- A five-key teaching pad sits on a robot's wrist. This piece is what the finger presses, and it keeps water off the switches (IP54).
- Heights are from the top face of the round circuit board, 67.4 mm across.
- Switches: five, one in the centre and four 20 mm from it, at right angles. Their tops are at 2.5 mm.
- Cover: flat ceiling at 3.9 mm, outer face at 5.9 mm. Its inside wall is 68 mm across at the board and 67.4 mm at the ceiling, with a 1 mm round in the corner.
- Cover openings over the switches: 12.6 mm at the ceiling, 12.5 mm outside.
- Keys must be found by touch, and must not press a switch at rest.
- The cover is glued down and presses on whatever lies under it.
- 500 a year.

One soft piece can be keys and seal together, so the mat is pressed from silicone. The switches' own springs push the keys back.

Its rim is 2 mm wide and 4.4 mm high. The cover leaves 3.9 mm, so it squeezes the rim by 0.5 mm onto the board all round, which makes the seal. The mat is 67 mm across, and its top edge has a 0.7 mm round to clear the one inside the cover.

A 1 mm web spans the rim just under the ceiling. Its underside is drawn at 2.9 mm, 0.4 mm above the switches. But it is soft (about 2.5 N/mm²) and 63 mm wide: with the pad face up it would sag by about 0.7 mm in the middle, so the centre key comes to lie on its switch. Web and keys together weigh under 6 g, or 0.06 N, and a small push switch takes about 1 N, so nothing is pressed at rest.

The keys are 12 mm across at the web and taper to 11.6 mm, which helps them leave the mould and keeps at least 0.3 mm free in the openings. They stand 1.2 mm proud of the cover, and the centre one still 0.8 mm when it lies on its switch, enough to find by touch.

The part in CadQuery (millimetres):

```python
"""Key mat. Five keys on a web, drawn 0.4 over their switches; the cover squeezes its rim onto the circuit board.

z = 0 is the board's underside, 1 below its top face. The rim is drawn unsqueezed, and so reaches 0.5 into the board.
"""

import cadquery as cq


class KEYPAD:
    """A named list of sizes."""

    radius = 36
    wall = 2
    corner = 1
    board = 1
    mat_z = 3.9
    mat = 1
    squeeze = 0.5
    proud = 1.2
    key_r = 6
    keys = [(0, 0), (20, 0), (0, 20), (-20, 0), (0, -20)]


def turned(section):
    """The solid that a half section (r, z) sweeps round z."""
    return cq.Workplane("XZ").polyline(section).close().revolve(360, (0, 0, 0), (0, 1, 0))


k = KEYPAD
r, top = k.radius - k.wall - 0.5, k.mat_z + k.mat
mat = turned([(r - 2, k.board - k.squeeze), (r, k.board - k.squeeze), (r - 0.1, top), (0, top), (0, k.mat_z), (r - 2.1, k.mat_z)])
mat = mat.faces(">Z").edges().fillet(k.corner - 0.3)  # clears the cover's inside corner
for x, y in k.keys:
    mat = mat.union(cq.Workplane(obj=cq.Solid.makeCone(k.key_r, k.key_r - 0.2, k.wall + k.proud, cq.Vector(x, y, top))))

result = mat
```
